One shaft drives the studded plates on both sides of a toy block, at 50 rpm and up to 0.1 N m, and must take a 50 N push on either end. From the block's middle it runs in 5.6 mm bores from 10.4 to 12.2 mm out on each side, with thrust faces at 10.4; gears beside it leave a radius of 3.5 mm, and on the right a slipping wheel sits from 6.25 to 10.25 mm, pressing three noses on sprung arms, 120 degrees apart and with flanks of 55 degrees toward the arm's tip, which points clockwise as seen from the right, and 43 degrees toward its root, in to a radius of 2.85 mm. Each plate has a hub bore of 5.5 mm with flats 3.8 mm apart and a stop 23.3 mm out, and two opposed snap fingers whose barbs reach in to 2.1 mm from the axis at 13 mm out and must hold against a 20 N pull; the yearly need is 20,000.

Flutes, journals, flats and snap notches on one slim part suit a moulding, and acetal slides well against the ABS bearings. The clutch's wheel is acetal too, a pair that wears and squeaks when dry, so the clutch is greased at assembly.

The body is 6.6 mm thick, 0.2 mm inside the gears' limit. Its shoulders at 10.25 mm leave 0.15 mm of end play on each side. The wheel's seat is 6.2 mm across with 15 flutes, a multiple of three, so the noses find a rest every 24 degrees. The journals are 5.4 mm, with 0.2 mm of play.

Toward each tip the flats are 3.7 mm apart. Further in they rise in a long ramp to ledges 4.9 mm across, which spread the fingers gently before they drop 0.35 mm into notches. At the flats, taken as a round of 3.7 mm with a 2 mm core, 0.1 N m gives about 11 MPa.

The 46.6 mm shaft is cored from both ends to even out the walls. Slides form the ends and part away from the journals, so no seam runs in the bearings.

The part in build123d (millimetres):

```python
"""Output shaft."""

import math
from build123d import *

DRAFT = 0.5
LEAD_IN = 0.3
WALL = 1.4
ROOF = 1.2
PLATE_H = 6
PLATE_X = 18.5
HUB_PLAY = 0.1
FINGER_ROOT = 1.6
FINGER_KNEE = -4.2
FINGER_L = 6
FINGER_CATCH, FINGER_LAND, FINGER_ENTRY, FINGER_RELEASE = 0.35, 0.2, 45, 70
SHAFT_D, SHAFT_FLATS, SHAFT_BODY_D, SHAFT_CORE_D = 5.4, 3.7, 6.6, 2
SHAFT_LEDGE = 4.9  # across the ledges that the fingers catch
SHAFT_TIP = PLATE_X + PLATE_H - ROOF
END_PLAY = 0.15
FINGER_FACE, FINGER_BARB = (SHAFT_LEDGE + HUB_PLAY) / 2, FINGER_CATCH + HUB_PLAY / 2
ENTRY_L, RELEASE_L = (FINGER_BARB / math.tan(math.radians(angle)) for angle in (FINGER_ENTRY, FINGER_RELEASE))
FINGER_CREST = ENTRY_L + FINGER_LAND - FINGER_L
OUTPUT_ZS = (6.25, 10.25)
CLUTCH_D = 6.2
CLUTCH_CATCH = 0.25
CLUTCH_FLUTES = 15
CLUTCH_FLANKS = (55, 43)  # toward an arm's tip and toward its root; a push from the tip helps to lift the arm, so that flank is steeper
CLUTCH_NOSE, CLUTCH_ROOM = 0.2, 0.05
BEARING_END = 12.2


def level(z):
    return Plane.XY.offset(z)


def clutch_wedge(tip, back):
    """The section of an arm's nose, or of a flute, from one radius out to another."""
    nose = CLUTCH_D / 2 - CLUTCH_CATCH
    steep, shallow = ([(radius, side * (CLUTCH_NOSE / 2 + (radius - nose) / math.tan(math.radians(flank)))) for radius in (tip, back)] for side, flank in zip((-1, 1), CLUTCH_FLANKS))
    return steep + shallow[::-1]


seat, shoulder = OUTPUT_ZS[0] - CLUTCH_ROOM, OUTPUT_ZS[1]
flat, ledge, floor, catch = SHAFT_FLATS / 2, SHAFT_LEDGE / 2, FINGER_FACE - FINGER_BARB, PLATE_X + FINGER_CREST + END_PLAY
end = [(SHAFT_D, BEARING_END), (SHAFT_D / 2, BEARING_END), (floor, BEARING_END + SHAFT_D / 2 - floor), (floor, catch), (ledge, catch + RELEASE_L * FINGER_CATCH / FINGER_BARB),
       (ledge, PLATE_X + FINGER_KNEE - LEAD_IN), (flat, PLATE_X + FINGER_ROOT - LEAD_IN), (flat, SHAFT_TIP), (SHAFT_D, SHAFT_TIP)]
with BuildPart() as shaft:
    with BuildSketch(level(seat)):
        Circle(SHAFT_BODY_D / 2)
    extrude(amount=-shoulder - seat, taper=DRAFT)
    # Fluted seat of the output wheel
    with BuildSketch(level(seat)):
        Circle(CLUTCH_D / 2)
        with PolarLocations(0, CLUTCH_FLUTES):
            Polygon(*clutch_wedge(CLUTCH_D / 2 - CLUTCH_CATCH - CLUTCH_ROOM, CLUTCH_D / 2), align=None, mode=Mode.SUBTRACT)
    extrude(amount=shoulder - seat)
    for side in (1, -1):
        with BuildSketch(level(side * shoulder)):
            Circle(SHAFT_D / 2)
        extrude(amount=side * (SHAFT_TIP - shoulder))
    # Flats that rise in a long ramp to the ledges, and notches for the fingers of the plates
    with BuildSketch(Plane.YZ):
        Polygon(*end, align=None)
        mirror(about=Plane.YZ)
        mirror(about=Plane.XZ)
    extrude(amount=SHAFT_D, both=True, mode=Mode.SUBTRACT)
    ends = shaft.edges().group_by(Axis.Z)
    chamfer(ends[0] + ends[-1], LEAD_IN)
    # Cored from both ends
    for side in (1, -1):
        with BuildSketch(level(side * SHAFT_TIP)):
            Circle(SHAFT_CORE_D / 2)
        extrude(amount=side * (WALL - SHAFT_TIP), taper=DRAFT, mode=Mode.SUBTRACT)

result = shaft.part
```
